- Four posts carry the handrails of a tracked robot; 160 are needed a year.
- Each is bolted to the hull's 4 mm wall by two M8 bolts, 20 and 56 mm above the post's foot. The bolts pass right through the post, and must not crush it when tightened; a 14 mm sleeve round each bolt is available.
- The top is 174 mm above the foot. On the front pair a 20 mm square arm is welded to the outer face, flush with the top. On the rear pair a 20 mm square bar is welded across the top.
- Beside the front pair, the moving track runs 36 mm from the hull's wall. Bolt heads need 5.3 mm of that.
- Worst load: 630 N at the rail, which stands 128 mm outboard of the post's middle.
- Outdoors, with knocks.

The post is a short upright that sees mostly bending: 630 N × 0.128 m = 81 N·m. Square tube suits it, since it gives flat faces to the hull and to the welds. I take 25 × 25 × 2 mm S235, sawn to 174 mm. With the bolt heads it fills 30 of the 36 mm beside the track.

The weakest section is at the upper bolt. There the holes leave about 0.68 cm³, so the stress is 81 / 0.68 = 119 MPa, well under 235.

The holes differ from wall to wall. The wall against the hull has 9 mm clearance holes for M8. The outer wall has 14.25 mm holes, so that a 14 mm sleeve goes in from outside and stands on the inner wall. The bolt then clamps through the sleeve, and the hollow tube isn't squeezed flat. One pattern serves all four posts.

The part in build123d (millimetres):

```python
"""Rail post, lying along x: its foot is at x = 0, and +z faces away from the hull."""

from build123d import *

POST = 25
POST_WALL = 2
POST_L = 174
POST_BOLTS = (20, 56)
POST_SLEEVE = (14, 2.5)
SLEEVE_PLAY = 0.25
CLEAR = {3: 3.4, 4: 4.5, 5: 5.5, 6: 6.6, 8: 9, 10: 11, 12: 13}
Z = Vector(0, 0, 1)
CUT = Mode.SUBTRACT
STANDING = (Align.CENTER, Align.CENTER, Align.MIN)


def at(point, z=Z, x=None):
    """The place at a point, with the piece's z and x along the given ways."""
    return Plane(origin=Vector(point), z_dir=z, x_dir=x).location


def holes(d, points, way, depth):
    with Locations(*[at(p, way) for p in points]):
        Cylinder(d / 2, depth, align=STANDING, mode=CUT)


def box_tube(w, h, wall, xs, r=0):
    """A length of tube along x, w wide in y and h high in z."""
    with BuildSketch(Plane.YZ.offset(xs[0])) as section:
        RectangleRounded(w, h, r) if r else Rectangle(w, h)
        RectangleRounded(w - 2 * wall, h - 2 * wall, r - wall, mode=CUT) if r else Rectangle(w - 2 * wall, h - 2 * wall, mode=CUT)
    extrude(section.sketch, amount=xs[1] - xs[0])


def sleeved_holes(m, tube, xs, size):
    holes(CLEAR[m], [(x, 0, 0) for x in xs], -Z, size / 2)
    holes(tube[0] + SLEEVE_PLAY, [(x, 0, 0) for x in xs], Z, size / 2)


with BuildPart() as post:
    box_tube(POST, POST, POST_WALL, (0, POST_L), 3)
    sleeved_holes(8, POST_SLEEVE, POST_BOLTS, POST)

result = post.part
```
